A 43.9 t jaw crusher stands on a skid, and the skid lies on two steel girders over a discharge belt. This part is one of the skid's two lengthwise members. Positions count from its mid-length and middle line.

- The girders lie under the members at 1700 mm centres. They take M24 bolts 90 mm inboard, at 400, 1175 and 1530 mm either way from mid-length.
- Two crusher feet stand on top, each on a rubber pad 730 x 200 mm. The pads' middles are 1227.5 mm rearward and 1460.5 mm forward, both 7.5 mm inboard.
- Each pad brings 108 kN, and needs 20 mm of level surface around it for its keepers.
- Cross members 300 mm wide join at 1907.5 mm either way.
- The skid may be up to 4.8 m long.
- It stands outdoors, in rain and stone dust.
- 48 are needed a year.

The member needs a broad top for the pads, a flange below that can be bolted down, and little work. A rolled H-section in S355, 300 x 300 mm with a 10 mm web and 15 mm flanges, gives all three once it is sawn and drilled.

The pad's inner edge lies 107.5 mm from the middle line. With the keeper that makes 127.5 mm, inside the flange's 150. Under a pad the web sees only 108,000 / (730 x 10) = 15 MPa, because the girder supports the beam from below.

The length is 4115 mm, so that the ends finish flush with the cross members: 2 x (1907.5 + 150).

Six 26 mm holes for the M24 bolts go through one half of the bottom flange. They are symmetrical about mid-length, so the same beam turned end for end serves the other side. The web has no drain hole. A 10 mm hole centred 35 mm above the underside would drain nothing: its lower edge would lie 30 - 15 = 15 mm above the bottom flange, and rain runs off the flange's open edge long before it stands that deep.

The part in build123d (millimetres):

```python
"""Long beam."""

from build123d import *

SKID_REAR, SKID_FRONT = -1775, 2340  # from the crusher's shaft; the beam itself is drawn about its mid-length, with its underside at z = 0
BEAM, BEAM_WEB, BEAM_FLANGE = 300, 10, 15  # H-beam 300 x 300 with square roots
ANCHOR_X, ANCHOR_Y, ANCHOR_HOLE = (400, 1175, 1530), 90, 26  # from a long beam's middle: M24 bolts to the plant's steelwork
EDGE_BREAK = 0.25  # ground by hand on the cut edges of pieces that are too long to tumble
SIDES = (-1, 1)
X, Y, Z = Vector(1, 0, 0), Vector(0, 1, 0), Vector(0, 0, 1)
CUT = Mode.SUBTRACT
STANDING = (Align.CENTER, Align.CENTER, Align.MIN)


def facing(point, way):
    """The place of a round part whose z points that way."""
    way = Vector(way)
    return Plane(point, x_dir=Z.cross(way) if way.Y else Y, z_dir=way).location


def outline(*corners, r=0):
    """A closed sketch through corners (x, y) or (x, y, radius); r rounds those that name no radius."""
    with BuildSketch(mode=Mode.PRIVATE) as flat:
        Polygon(*[corner[:2] for corner in corners], align=None)
        for corner in corners:
            if radius := corner[2] if len(corner) > 2 else r:
                fillet(flat.vertices().sort_by_distance((*corner[:2], 0))[0], radius)
    return flat.sketch


def lengthwise(sketch, x0, x1, mode=Mode.ADD):
    """Extrudes an end view from x0 to x1."""
    extrude(Plane.YZ.offset(x0) * sketch, amount=x1 - x0, dir=X, mode=mode)


def boss(points, way, d, length, mode=Mode.ADD):
    with Locations(*[facing(point, way) for point in points]):
        Cylinder(d / 2, length, align=STANDING, mode=mode)


def drill(points, way, d, depth):
    boss(points, way, d, depth, CUT)


def break_edges(plate, way, round_holes=False):
    """Breaks the cut edges of both faces that are square to way."""
    levels = plate.faces().group_by(Axis((0, 0, 0), way))
    wires = [wire for face in levels[0] + levels[-1] for wire in [face.outer_wire(), *[opening for opening in face.inner_wires() if round_holes or len(opening.edges()) > 1]]]
    chamfer([edge for wire in wires for edge in wire.edges()], EDGE_BREAK)


def beam_section():
    half, web, under = BEAM / 2, BEAM_WEB / 2, BEAM - BEAM_FLANGE
    side = [(half, 0), (half, BEAM_FLANGE), (web, BEAM_FLANGE), (web, under), (half, under), (half, BEAM)]
    return outline(*side, *[(-y, z) for y, z in reversed(side)])


half = (SKID_FRONT - SKID_REAR) / 2
with BuildPart() as beam:
    lengthwise(beam_section(), -half, half)
    chamfer(beam.edges().filter_by(Axis.X).filter_by(lambda edge: abs(edge.center().Y) > BEAM_WEB), EDGE_BREAK)
    break_edges(beam, X)
    drill([(k * x, ANCHOR_Y, 0) for x in ANCHOR_X for k in SIDES], Z, ANCHOR_HOLE, BEAM_FLANGE)  # in the inboard half of the bottom flange

result = beam.part
```
